The front landing gear of a 71 kg drone bolts up through the belly, and your part is what the bolts pull on. Datum: the centre of the bolt pattern. Four M6 bolts come from below, 130 mm apart across and 34 mm along the aircraft. Each passes a spacer of 12 mm diameter whose top is your seat. Ahead and behind stand two plywood frames, 9 mm thick, their middles 89 mm apart; you may slot them. A battery floor closes the space 18 mm above the seat, so no spanner will ever get in there.

Worst case is a landing on one foot: 1,095 N up, 315 mm off centre. That pushes up with 3,200 N at the near pair of bolts and pulls down with 2,105 N at the far pair. Damp gets in. Gear legs are replaced in the field. Quantity is 60 a year.

The threads must be captive, and the load has to reach two frames through their thickness. I use a 6 mm plate of 6061-T6, laser-cut and tumbled, with M6 clinch nuts pressed in from above so that each bolt pulls its nut onto the plate. Their holes are drilled and reamed to 8.75 mm, +0.08/0: a shank measures up to 8.72 mm, so a hole of 8.7 mm would be up to 0.02 mm too small to let it in.

The plate fills the space between the frames. At each frame it has two tenons, 40 mm wide and in line with the bolts, that pass through the full 9 mm of plywood. One tenon takes 1,600 N on 360 mm², 4.4 MPa on the wood.

Each tenon's force acts 27.5 mm from the bolts: 44 N m. Beside a nut 33.3 mm of width is left, so the stress is 44,000 / 200 = 220 MPa, below the 276 MPa yield. That rules out plywood here. The middle does little, so a window of 86 × 60 mm takes weight out. The nuts reach 10 mm above the seat, clear of the floor.

The model, in OpenSCAD:

```openscad
// Gear board. Aluminium plate, with two tenons into each frame in line with the bolts. These end in its clinch nuts, under the closed floor.
// The centre of the bolt pattern lies at x = 0, y = -272, with y aft; z = 0 is the plate's middle, 3 mm above the seat.

$fn = 96;

END_RIB = 6;
BEAM = 9;
BOND = 0.1;
TENON = 40;
GEAR_Y = -272;
GEAR_BOLTS = [130, 34];
GEAR_FRAMES = 89;
NUT_HOLE = 8.75;  // drilled and reamed, +0.08/0, for a clinch nut's shank of up to 8.72

eps = 0.01;

// A rectangle about the origin, with rounded corners where a radius is given.
module patch(width, length, radius = 0) {
    if (radius > 0)
        offset(r = radius)
            square([width - 2 * radius, length - 2 * radius], center = true);
    else
        square([width, length], center = true);
}

module corners(pitch) {
    for (x = [-1, 1], y = [-1, 1])
        translate([x * pitch[0] / 2, y * pitch[1] / 2])
            children();
}

// A pair of tenons, each running through the board from end to end.
module tenons(length, x) {
    for (side = [-1, 1])
        translate([side * x, 0])
            patch(TENON, length);
}

translate([0, GEAR_Y, 0])
    difference() {
        linear_extrude(height = END_RIB, center = true)
            union() {
                patch(GEAR_BOLTS[0] + TENON, GEAR_FRAMES - BEAM - 2 * BOND);
                tenons(GEAR_FRAMES + BEAM, GEAR_BOLTS[0] / 2);
            }

        linear_extrude(height = END_RIB + 2 * eps, center = true)
            patch(86, 60, 12);

        corners(GEAR_BOLTS)
            cylinder(d = NUT_HOLE, h = END_RIB + 2 * eps, center = true);
    }
```
